The rod links the piston of a small gripper to two levers, one on each side. Datum: the shoulder on the piston, Z up.

Below, it screws into an M3 through thread in a 4.7 mm thick piston. It slides in a 5 mm brass bore with a 5 × 1 O-ring; the bore is pushed over it from the piston's end.

Each lever is 2.9 mm thick and ends in a round tip of 2.2 mm. At both ends of the stroke the tips' centres are at Z 10.4 and 2.0 mm from the axis. At mid-stroke the tips reach to 0.77 mm from the axis. Together they take up to 161 N upward and 145 N downward, on hard line contacts that slide across. The rod is slid over the tips from the side.

A cover lies at Z 14.8 when the rod is fully up. The fitter must hold the rod from above while the piston is tightened at 0.5 N m. 1,000 a year.

The levers' tips set the diameter. At 2.0 mm from the axis, a 4.96 mm rod still offers a face 2.9 mm long, just a lever's thickness. A thinner rod would carry the tips on part of their width.

The hard line contact asks for hardened steel, and the greased seal for a smooth surface. So the rod is turned from 420 stainless, slotted, hardened to 50 HRC and ground.

Two open slots, 2.25 mm high, give the tips 0.05 mm of play and let the rod slide on from the side. The web between them is 1.2 mm thick, which clears the tips by 0.17 mm at mid-stroke. It carries the downward pull: 145 N / 5.9 mm² = 25 MPa.

About 2.2 mm of metal stays above the slots, and the rod ends at Z 13.7, under the cover. A 1 × 1 mm slot across the top takes a screwdriver blade. The M3 stud has a relief at the shoulder so that the piston seats fully. A 30° lead-in there guides the O-ring on.

CAD program (OpenSCAD, mm):

```openscad
// Piston rod. Origin: the shoulder that bears on the piston.

$fn = 96;
eps = 0.01;

edge = 0.3;             // chamfer of outside edges and of large hole mouths
M3 = [3, 0.5];
well_z = 2.2;
seat_angle = 30;
pivot_z = 19.8;
lever_ratio = 1.2;
tip_d = 2.2;
tip_play = 0.05;
jaw_stroke = 4;
lost_motion = 0.15;     // the play of a pivot and two tips, which the piston makes up for
piston_h = 4.7;
rod_d = 4.96;
rod_cap = 2.2;
rod_web = 1.2;
blade_w = 1;            // slot for a screwdriver, which holds the rod while the piston is tightened or undone
blade_depth = 1;
stud_l = 4.5;
stud_relief_d = 2.3;
stud_relief_l = 1.2;
jaw_travel = jaw_stroke + lost_motion;
piston_stroke = jaw_travel * lever_ratio;
rod_tip_z = pivot_z - piston_stroke / 2;
rod_z = well_z + piston_h;
rod_l = rod_tip_z + tip_d / 2 + rod_cap - rod_z;

r = rod_d / 2;
stud_r = M3[0] / 2;
relief_r = stud_relief_d / 2;

module blank() {
    rotate_extrude()
        polygon([
            [0, -stud_l],
            [relief_r, -stud_l],
            [stud_r, -stud_l + stud_r - relief_r],
            [stud_r, -stud_relief_l],
            [relief_r, -stud_relief_l],
            [relief_r, 0],
            [r - edge, 0],
            [r, edge / tan(seat_angle)],
            [r, rod_l - edge],
            [r - edge, rod_l],
            [0, rod_l]
        ]);
}

module rod() {
    difference() {
        blank();

        // a slot on each side for the levers' tips
        for (side = [-1, 1])
            translate([side * (rod_web + rod_d) / 2, 0, rod_tip_z - rod_z])
                cube([rod_d, rod_d, tip_d + tip_play], center = true);

        // slot for a screwdriver
        translate([-blade_w / 2, -r - eps, rod_l - blade_depth])
            cube([blade_w, rod_d + 2 * eps, blade_depth + eps]);
    }
}

rod();
```
